We need the floor of a drone's hub, 200 a year, outdoors. Datum: hub centre, nose at −y, mm. Six arm blocks stand at 60° steps from +x, shoulders 173 out (0°, 180°) or 202. Each takes M4 at 4.5 and 25 inboard and 3 mm dowels at 18.5, all ±22.8 across, and pulls outward with 1,020 N. Its 35-wide arm folds down past the edge and must stop on the floor 14.4 inboard. M4: (±62,±49.5), (±90.2,±28.5), (±128.2,±28.5). M3: (±56,−187), (±26,−193), (±81.6,−10/65/140), (±52,−160/−64), (±78,−58), (±50,±50), (±39,−149/−101), (±16,−47). Clinch nut 5.4: (0,181). Grommets: 24 (0,−72), 16 (0,−166), 6 ±(112,44), 4.5 ±(89.7,10.5). Gear motors, 16 × 31, pass at (±102.2,0). Wall tabs, 10 × 0.9: along x (±163,±34.7), (±35,190); along y (±125.7,±80/±140).

Everything heavy on this piece bolts flat against it, so it can be a sheet: 1.52 mm aluminium 7075-T6, cut by laser and anodised for outdoor use. It needs no mould, which suits 200 a year.

The weakest place is beside the four corner arms' openings, which are 36.8 wide. On the side towards the waist a strip of only 15.4 remains, or 10.9 past the M4 hole. Even with that little on both sides, the 1,020 N over 2 × 10.9 × 1.52 mm² is 31 MPa, far below what 7075 bears. The opening's inner edge lies 14.4 inboard and is itself the stop for the folded arm.

That low stress lets me cut windows between the bolt patterns to save mass, with corners of R6 so that no crack starts there. The arm openings' own inner corners lie right beside the weakest strips, where a sharp corner could start a crack too, so they have R0.8. That is about the most that the 0.9 free on each side of the arm allows. Dowel holes are 3.1, a slip fit, while screw holes have normal clearance. Tab slots are 10.4 × 1.2, so the walls drop in.

At about 87 HRB this sheet is too hard for an ordinary clinch nut: steel ones want less than about 80, stainless ones less than 70. They wouldn't grip, so the nut at (0,181) is the hardened stainless kind, made for sheet up to about 90 HRB. It is pressed in after anodising, because the bath would attack it. Its hole stays 5.4.

CAD program (FreeCAD, mm):

```python
"""Lower plate."""

import math
import FreeCAD as App
import Part
from FreeCAD import Vector

ARMS, SIDES = range(6), range(2)
ROOT_R = (173, 202)
ARM_Z = 469
RISE = 7
CLEAR = {2: 2.4, 2.5: 2.9, 3: 3.4, 4: 4.5}  # ISO 273 medium
DOWEL_SLIP = 0.1
PLATE_T = 1.52
FLOOR_Z = 443
SHOULDER_W, WAIST_X, WAIST_R, NOSE_Y, FLANK_Y, CHEEK = 37, 128, 28, 205, 159, (70, 193)
WALL_T = 0.91
WALL_IN = 1.8
WALL_TAB = 10
REAR_WALL_Y = 190
WALL_TAB_X, WALL_TAB_Y, REAR_TAB_X = 163, (80, 140), 35
STAY_PATTERN = (124, 99)  # four standoffs keep the upper plate from buckling under the arms' thrust
SLEEVE_AF = 35
HINGE_IN_ARM = (-14, -14)
BLOCK_SCREWS = [(x, s * 22.8) for x in (-4.5, -25) for s in (-1, 1)]
BLOCK_DOWEL = 3
FOOT_DOWEL_X = -18.5
FOOT_DOWELS = [(FOOT_DOWEL_X, y) for _, y in BLOCK_SCREWS[:2]]
SKID_X = 331
SKID_Z = 14
PIVOT_Z = 414
SPLAY = 27
PIVOT_X = SKID_X - (PIVOT_Z - SKID_Z) * math.tan(math.radians(SPLAY))
LEVER = 25
FLANGE_SCREWS = [(x, s * 28.5) for x in (-37, 1) for s in (-1, 1)]
GEARMOTOR_D = 16
GEARMOTOR_EARS = 12
SWITCH_LEAD = (-37.5, 10.5, 4.5)
STEREO_AT = (0, -260, 461.5)
NECK_POSTS = [(s * x, y) for s in (-1, 1) for x, y in ((56, 73), (26, 67))]
HANG_POINTS = [(52, -160), (52, -64), (78, -58)]
RAIL_Y = 65
RAIL_SCREW_X = 81.6
RAIL_SCREWS = (-75, 0, 75)
PACK_TAB_Y = 181
CLINCH_HOLE = 5.4  # for an M4 self-clinching nut, hardened stainless, for sheet up to 90 HRB
POWER_HOLES = (100, 100)
VISION_Y = -125
VISION_HOLES = (78, 48)
SOCKET_Y, SOCKET_HOLES = -47, 32
WIRE_HOLES = {"battery": (0, -72, 24), "payload": (0, -166, 16), "aerial": (112, 44, 6), "switch": (PIVOT_X + SWITCH_LEAD[0], *SWITCH_LEAD[1:])}
CUT_Z, CUT_H = -1, PLATE_T + 2  # cutters stand out on both sides of the plate


def turned(point, angle):
    """A point of a plane, turned about the origin."""
    c, s = math.cos(math.radians(angle)), math.sin(math.radians(angle))
    return point[0] * c - point[1] * s, point[0] * s + point[1] * c


HINGE_X, HINGE_Z = turned(HINGE_IN_ARM, RISE)[0], ARM_Z + turned(HINGE_IN_ARM, RISE)[1]
FOLD_STOP = HINGE_X - (SLEEVE_AF / 2 + HINGE_IN_ARM[1]) / math.cos(math.radians(RISE)) + (HINGE_Z - FLOOR_Z) * math.tan(math.radians(RISE))


def corners(size, x=0, y=0):
    return [(x + a * size[0] / 2, y + b * size[1] / 2) for a in (-1, 1) for b in (-1, 1)]


def figure(points, z=CUT_Z, height=CUT_H):
    """A prism on a polygon; a third number rounds that corner."""
    places = [Vector(p[0], p[1], z) for p in points]
    ends, arcs = [], []
    for i, (point, corner) in enumerate(zip(points, places)):
        if len(point) == 2:
            ends.append((corner, corner))
            arcs.append(None)
            continue
        radius = point[2]
        before = (places[i - 1] - corner).normalize()
        after = (places[(i + 1) % len(places)] - corner).normalize()
        inward = (before + after).normalize()
        half = before.getAngle(after) / 2
        reach = radius / math.tan(half)
        start, end = corner + before * reach, corner + after * reach
        middle = corner + inward * (radius / math.sin(half) - radius)
        ends.append((start, end))
        arcs.append(Part.Arc(start, middle, end).toShape())
    edges = []
    for i, arc in enumerate(arcs):
        edges.append(Part.LineSegment(ends[i - 1][1], ends[i][0]).toShape())
        if arc:
            edges.append(arc)
    return Part.Face(Part.Wire(edges)).extrude(Vector(0, 0, height))


def holes(diameter, places):
    return [Part.makeCylinder(diameter / 2, CUT_H, Vector(x, y, CUT_Z)) for x, y in places]


def slots(length, width, places):
    """Rectangular slots, length along x."""
    return [Part.makeBox(length, width, CUT_H, Vector(x - length / 2, y - width / 2, CUT_Z)) for x, y in places]


def round_slot(x, y, spacing, width):
    """A slot with round ends, along y."""
    r, h = width / 2, spacing / 2
    a, b = Vector(x + r, y - h, CUT_Z), Vector(x + r, y + h, CUT_Z)
    c, d = Vector(x - r, y + h, CUT_Z), Vector(x - r, y - h, CUT_Z)
    wire = Part.Wire([
        Part.LineSegment(a, b).toShape(),
        Part.Arc(b, Vector(x, y + h + r, CUT_Z), c).toShape(),
        Part.LineSegment(c, d).toShape(),
        Part.Arc(d, Vector(x, y - h - r, CUT_Z), a).toShape(),
    ])
    return Part.Face(wire).extrude(Vector(0, 0, CUT_H))


def on_root(k, x, y):
    """A place at arm k's shoulder, in the hub's plan."""
    return turned((ROOT_R[k % 3 > 0] + x, y), 60 * k)


def on_leg(side, x, y):
    return turned((PIVOT_X + x, y), 180 * side)


def hub_plan(corner=3):
    half = [(0, NOSE_Y, 100), (*CHEEK, corner), (WAIST_X, FLANK_Y, corner), (WAIST_X, SHOULDER_W, WAIST_R), (ROOT_R[0], SHOULDER_W, corner)]
    right = [*half, *[(p[0], -p[1], *p[2:]) for p in reversed(half)]]
    return figure([*right, *[(-p[0], *p[1:]) for p in reversed(right[1:-1])]], 0, PLATE_T)


def frame_holes():
    """Screw holes for arm blocks, leg retracts, stays and stereo unit, and slots for the walls' tabs."""
    cutters = holes(CLEAR[4], [*[on_root(k, *p) for k in ARMS for p in BLOCK_SCREWS], *[on_leg(s, *p) for s in SIDES for p in FLANGE_SCREWS], *corners(STAY_PATTERN)])
    cutters += holes(CLEAR[3], [(x, STEREO_AT[1] + y) for x, y in NECK_POSTS])
    inset, slot = WALL_IN + WALL_T / 2, (WALL_TAB + 0.4, WALL_T + 0.3)
    cutters += slots(*slot, [*corners((2 * WALL_TAB_X, 2 * (SHOULDER_W - inset))), (REAR_TAB_X, REAR_WALL_Y), (-REAR_TAB_X, REAR_WALL_Y)])
    cutters += slots(slot[1], slot[0], [p for y in WALL_TAB_Y for p in corners((2 * (WAIST_X - inset), 2 * y))])
    return cutters


def windows(*outlines):
    """Lightening windows, each with its mirror image."""
    return [figure([(s * x, y, 6) for x, y in points]) for points in outlines for s in (-1, 1)]


cutters = frame_holes()
for k in ARMS:
    cutters.append(figure([(*on_root(k, x, y), *r) for x, y, *r in ((FOLD_STOP, 18.4, 0.8), (5, 18.4), (5, -18.4), (FOLD_STOP, -18.4, 0.8))]))  # the arm folds through here, just clear of the rounded corners
rails = [(s * RAIL_SCREW_X, RAIL_Y + y) for s in (-1, 1) for y in RAIL_SCREWS]
hangs = [(s * x, y) for s in (-1, 1) for x, y in HANG_POINTS]
cutters += holes(CLEAR[3], [*rails, *hangs, *corners(POWER_HOLES), *corners(VISION_HOLES, y=VISION_Y), (SOCKET_HOLES / 2, SOCKET_Y), (-SOCKET_HOLES / 2, SOCKET_Y)])
cutters += holes(BLOCK_DOWEL + DOWEL_SLIP, [on_root(k, *p) for k in ARMS for p in FOOT_DOWELS])
cutters += holes(CLINCH_HOLE, [(0, PACK_TAB_Y)])
for x, y, d in WIRE_HOLES.values():
    cutters += holes(d, [(x, y), *([(-x, -y)] if x else [])])
for s in SIDES:
    cutters.append(round_slot(*on_leg(s, -LEVER, 0), 2 * GEARMOTOR_EARS - 6, GEARMOTOR_D + 1))
cutters += windows([(6, -38), (44, -38), (44, 38), (6, 38)], [(6, 60), (68, 60), (68, 116), (6, 116)], [(42, 124), (68, 124), (68, 146), (42, 168)],
                   [(91, 54), (118, 54), (118, 128), (91, 128)], [(88, -54), (118, -54), (118, -128), (62, -148), (62, -72), (88, -72)], [(54, -38), (72, -30), (72, 30), (54, 38)],
                   [(4, -88), (33, -88), (33, -153), (4, -153)], [(14, -160), (44, -160), (44, -185), (14, -185)], [(5, 126), (35, 126), (35, 172), (5, 172)],
                   [(20, -60), (44, -60), (44, -80), (20, -80)])
plate = hub_plan().cut(cutters)

result = plate
Part.show(result)
```
